This part ends a flexible vacuum hose and clamps it to an ISO-K 100 port: 130 mm across, 12 mm thick, with a flat face for an O-ring and a centring ring whose lips are 101.7 mm across and enter up to 4 mm. Measured from that face, a 304L tube, 107.5 mm outside and 99.4 mm inside, must end squarely at 7.5 mm, in a leak-tight joint with no pocket open to the vacuum; claws with 2 mm hooks grip the back between 110 and 125 mm diameter, and a 3 mm round wire at mid-thickness of the rim may hold a loose collar. It carries 1,200 N along the axis at up to 150 °C, and 2,000 are needed a year.

The tube is 304L and the joint must hold vacuum, so I weld, and choose 304L here too. The weld is made from the bore, which leaves the socket behind it open to air.

The socket is 107.7 mm across, a slip fit with 0.2 mm play. Its shoulder at 7.5 mm squares the tube. The recess is 102.2 mm across and 4.5 mm deep, so the lips have 0.5 mm play and don't bottom.

That leaves a 3 mm web between recess and shoulder. The weld, 1 mm deep, is the weaker section: 1,200 N over 315 mm of circumference pulls 1.5 mm off its middle, which makes about 40 MPa with bending.

The back is cut 2 mm deep from 125 mm diameter in to the socket, which leaves a lip to hold the claws. A round groove of 1.5 mm radius takes the wire.

It is turned from hollow bar. Seal face and recess come last, in one chucking, so no jaw marks them.

CAD program (build123d, mm):

```python
"""Flange."""

from build123d import *

BREAK = 0.3  # on turned edges; those that are welded stay square
FLANGE_D, FLANGE_T = 130, 12
RECESS_D, RECESS_DEPTH = 102.2, 4.5  # takes the ISO 100 centring ring
CLAW_D, CLAW_DEPTH = 125, 2  # the claw groove runs in to the neck
RIM_GROOVE_R = 1.5  # takes the wire ring of a loose ISO-F collar
RIM_CHAMFER = 0.8
SOCKET_AT = 7.5  # shoulder that seats the neck
SOCKET_PLAY = 0.2  # slip fit on the neck
NECK_D = 107.5
BELLOWS_BORE = 99
PLY = 0.2
BORE = BELLOWS_BORE + 2 * PLY  # of necks and flanges
SOCKET_D = NECK_D + SOCKET_PLAY
CLAW_FLOOR = FLANGE_T - CLAW_DEPTH
RIM_GROOVE_AT = FLANGE_T / 2


def corners(sketch, *places):
    """The corners of a half section that lie at the given (radius, height)."""
    return [sketch.vertices().sort_by_distance((r, z, 0))[0] for r, z in places]


rim, recess, bore, socket, claw = (d / 2 for d in (FLANGE_D, RECESS_D, BORE, SOCKET_D, CLAW_D))
with BuildPart() as flange:
    with BuildSketch(Plane.XZ) as section:
        Polygon((recess, 0), (rim, 0), (rim, FLANGE_T), (claw, FLANGE_T), (claw, CLAW_FLOOR),
                (socket, CLAW_FLOOR), (socket, SOCKET_AT), (bore, SOCKET_AT),
                (bore, RECESS_DEPTH), (recess, RECESS_DEPTH), align=None)
        chamfer(corners(section, (rim, 0), (rim, FLANGE_T)), RIM_CHAMFER)
        chamfer(corners(section, (recess, 0), (bore, RECESS_DEPTH), (claw, FLANGE_T), (socket, CLAW_FLOOR)), BREAK)
        with Locations((rim, RIM_GROOVE_AT)):
            Circle(RIM_GROOVE_R, mode=Mode.SUBTRACT)
        fillet(corners(section, (rim, RIM_GROOVE_AT - RIM_GROOVE_R), (rim, RIM_GROOVE_AT + RIM_GROOVE_R)), BREAK)
    revolve(axis=Axis.Z)

result = flange.part
```
